We want the rear cover of a tracked robot mower, 4,000 a year. X is forward, Y left, Z up, from the floor midway between the axles.

It mounts on a steel wall at X -296 with four M4 screws at Y ±64, Z 209 and 275. It carries:
- a twin camera with 16.6 mm barrels, 64 mm apart at Z 253
- a lamp lens 84 x 19 mm, centred at Z 220.5
- red lamps at Y ±176, Z 285

The belts fill Y 158 to 280 on each side up to Z 226, and reach back to X -305. Above Z 285 the body's round tail needs room: it is 298 mm wide, with its end at X -320 and corners of 98 mm radius. Carrying rails begin just ahead of lines from X -281, Y ±138 to X -216, Y ±213, and hang down to Z 260. A 12 mm trailer pin drops in from above at X -348, and its bracket reaches up the wall to Z 102. Sun, rain and knocks from branches are the only loads.

This is a curved shell with lamps, camera and screw seats in one piece, so it is moulded, in ASA for its resistance to sunlight. The wall is 3 mm.

The rear face stands at X -333 at its top, ahead of the trailer pin, and leans forward to X -326.5 at its lower edge. The sides wrap forward to X -223. The lower edge is at about Z 110 in the middle. Towards the sides it climbs to Z 264, over the belts. The top is cut away round the body's tail with a 0.4 mm gap.

Four hollow posts reach forward to the steel wall. Each has a 3 mm floor under its screw head, so the screws pull on a short seat and not on the outer face. Camera and lamp lens sit in a pocket, 6 mm deep at its foot and 8 mm at its top as the face leans, which keeps knocks off them. The barrels have 17 mm holes. The red lenses and a decorative insert are bonded into seats 1.6 mm deep.

CAD program (build123d, mm):

```python
"""Fascia."""

import functools
import math
from build123d import *

SIDES = (1, -1)  # left, right
WALL = 3
SEAM = 0.4
INLAY = 1.6  # depth of the seat of a lens or panel
CLEAR = {3: 3.4, 4: 4.5, 5: 5.5, 6: 6.6, 8: 9, 10: 11}  # clearance holes to ISO 273
TUB_REAR = -296
FASCIA_SCREWS = [(s * 64, z) for s in SIDES for z in (209, 275)]
BODY_Y, NOSE_X, TAIL_X = 149, 224, -320
FASCIA_X, FASCIA_TOP, WING_X = -333, 305, -223
FASCIA_EDGE = [(225, 330), (225, 264), (172, 262, 10), (150, 225, 20), (143, 150, 20), (120, 108, 8)]
INSERT = [(76, 200, 6), (98, 158, 6), (78, 116, 6)]
TAIL_LAMP = [(150, 283, 3), (160, 274, 3), (197, 279, 3), (197, 292, 3), (156, 292, 3)]
TAIL_WINDOW = (160, 192, 281.5, 288.5)
REAR_LAMP, REAR_CAMERA_Z, CAMERA_BASE = (-42, 42, 211, 230, 6), 253, 64
X = Vector(1, 0, 0)
Z = Vector(0, 0, 1)
CUT, KEEP = Mode.SUBTRACT, Mode.INTERSECT
AT = {"z": lambda u, v, w: Vector(u, v, w), "y": lambda u, v, w: Vector(u, w, v), "x": lambda u, v, w: Vector(w, u, v)}


def both(half):
    """A plan outline from the corners of its left half, rear first."""
    return [*half, *((x, -y, *r) for x, y, *r in reversed(half) if y)]


def across(half):
    """An end view from the corners of its left half."""
    return [*half, *((-y, z, *r) for y, z, *r in reversed(half) if y)]


def rect(u0, u1, v0, v1, r=0):
    return [(u0, v0, r), (u1, v0, r), (u1, v1, r), (u0, v1, r)]


def corners(points):
    for a, b, c in zip([points[-1], *points], points, [*points[1:], points[0]]):
        p = Vector(*b[:2])
        yield p, (p - Vector(*a[:2])).normalized(), (Vector(*c[:2]) - p).normalized(), b[2] if len(b) > 2 else 0


def inset(points, t):
    """The outline moved inward by t, its radii with it."""
    hand = math.copysign(1, sum(a[0] * b[1] - a[1] * b[0] for a, b in zip(points, [*points[1:], points[0]])))
    moved = []
    for p, come, go, r in corners(points):
        q = p + Z.cross(come + go) * (hand * t / (1 + come.dot(go)))
        moved.append((q.X, q.Y, r and max(r - t * math.copysign(1, hand * come.cross(go).Z), 0.6)))
    return moved


def ring(points, level=0, axis="z", slope=0):
    """A closed wire through corners (u, v, radius), square to an axis; slope lifts it along u."""
    def at(p):
        return AT[axis](p.X, p.Y, level + slope * p.X)

    turns = []
    for p, come, go, r in corners(points):
        half = math.acos(max(-1, min(1, come.dot(go)))) / 2
        run = r * math.tan(half)
        turns.append((p - come * run, r and p + (go - come).normalized() * (r / math.cos(half) - r), p + go * run, r))
    edges = []
    for (a, mid, b, r), following in zip(turns, [*turns[1:], turns[0]]):
        if r:
            edges.append(Edge.make_three_point_arc(at(a), at(mid), at(b)))
        if (following[0] - b).length > 1e-6:
            edges.append(Edge.make_line(at(b), at(following[0])))
    return Wire(edges)


def stack(rows, axis="z", smooth=False):
    """A loft through rows of (level, outline) or (level, outline, slope)."""
    return Solid.make_loft([ring(points, level, axis, *slope) for level, points, *slope in rows], ruled=not smooth)


def prism(points, start, end, axis="z", draft=0):
    """The outline drawn from start to end along an axis; it narrows by the draft on its way."""
    if draft:
        return stack([(start, inset(points, 0)), (end, inset(points, abs(end - start) * math.tan(math.radians(draft))))], axis)
    return Solid.extrude(Face(ring(points, start, axis)), AT[axis](0, 0, end - start))


def peg(at, way, d, length, draft=0):
    """A round boss or hole from a point along a direction; it narrows by the draft on its way."""
    plane = Plane(at, z_dir=way)
    if draft:
        return Solid.make_cone(d / 2, d / 2 - length * math.tan(math.radians(draft)), length, plane)
    return Solid.make_cylinder(d / 2, length, plane)


def holes(spots, d, start, end, axis="z", draft=0):
    return [peg(AT[axis](u, v, start), AT[axis](0, 0, end - start), d, abs(end - start), draft) for u, v in spots]


def flipped(solid):
    return solid.mirror(Plane.XZ)


def twin(*solids):
    """Features of the left side, and their mirror images on the right."""
    return [*solids, *map(flipped, solids)]


CORE_PLAN = both([(TAIL_X, BODY_Y, 98), (NOSE_X, BODY_Y, 4)])
FASCIA_PLAN = both([(FASCIA_X, 110, 18), (-243, 206, 12), (-190, 213)])


@functools.cache
def fascia_skin(t):
    plan = inset(FASCIA_PLAN, t)
    lean = [(x + 7 * (x < -300), y, r) for x, y, r in plan]
    body = stack([(95, lean), (FASCIA_TOP - 1 - t / 2, plan, 0.02), (FASCIA_TOP + 6 - t, inset(plan, 6), 0.02)])
    return body.cut(prism(inset(rect(-50, 50, 207, 269, 10), -t), FASCIA_X + 9 + t, FASCIA_X - 5, "x", -15))


def tail_lamp_seat(gap, draft):
    return prism(inset(TAIL_LAMP, gap), -235, -320, "x", draft)


def fascia_wells():
    depth = TUB_REAR - FASCIA_X + 4
    return ([peg((TUB_REAR, y, z), -X, 11.6, depth, -0.75) for y, z in FASCIA_SCREWS],
            [peg((TUB_REAR - WALL, y, z), -X, 7.6, depth, -0.75) for y, z in FASCIA_SCREWS] + holes(FASCIA_SCREWS, CLEAR[4], TUB_REAR + 1, TUB_REAR - 5, "x"))


def fascia_room():
    """What the fascia's top leaves free for the body's tail and the rails."""
    return [prism(inset(CORE_PLAN, -SEAM), 285, 320), *twin(prism([(-281, 138), (-216, 213), (-180, 213), (-180, 138)], 285, 320))]


seats, hollows = fascia_wells()
with BuildPart() as p:
    add(fascia_skin(0))
    add(fascia_skin(WALL), mode=CUT)
    add(prism(across(FASCIA_EDGE), WING_X, FASCIA_X - 5, "x", 1), mode=KEEP)
    add(fascia_room(), mode=CUT)
    add([seat & fascia_skin(1) for seat in seats])
    add(hollows, mode=CUT)
    add(prism(across(INSERT), -318, -345, "x", -1).cut(fascia_skin(INLAY)), mode=CUT)
    add(twin(tail_lamp_seat(0, -0.6).cut(fascia_skin(INLAY)), prism(rect(*TAIL_WINDOW, 1), -250, -290, "x", -1)), mode=CUT)
    add(holes([(s * CAMERA_BASE / 2, REAR_CAMERA_Z) for s in SIDES], 17, -318, -330, "x"), mode=CUT)
    add(prism(inset(rect(*REAR_LAMP), 3), -318, -330, "x", -1), mode=CUT)

result = p.part
```
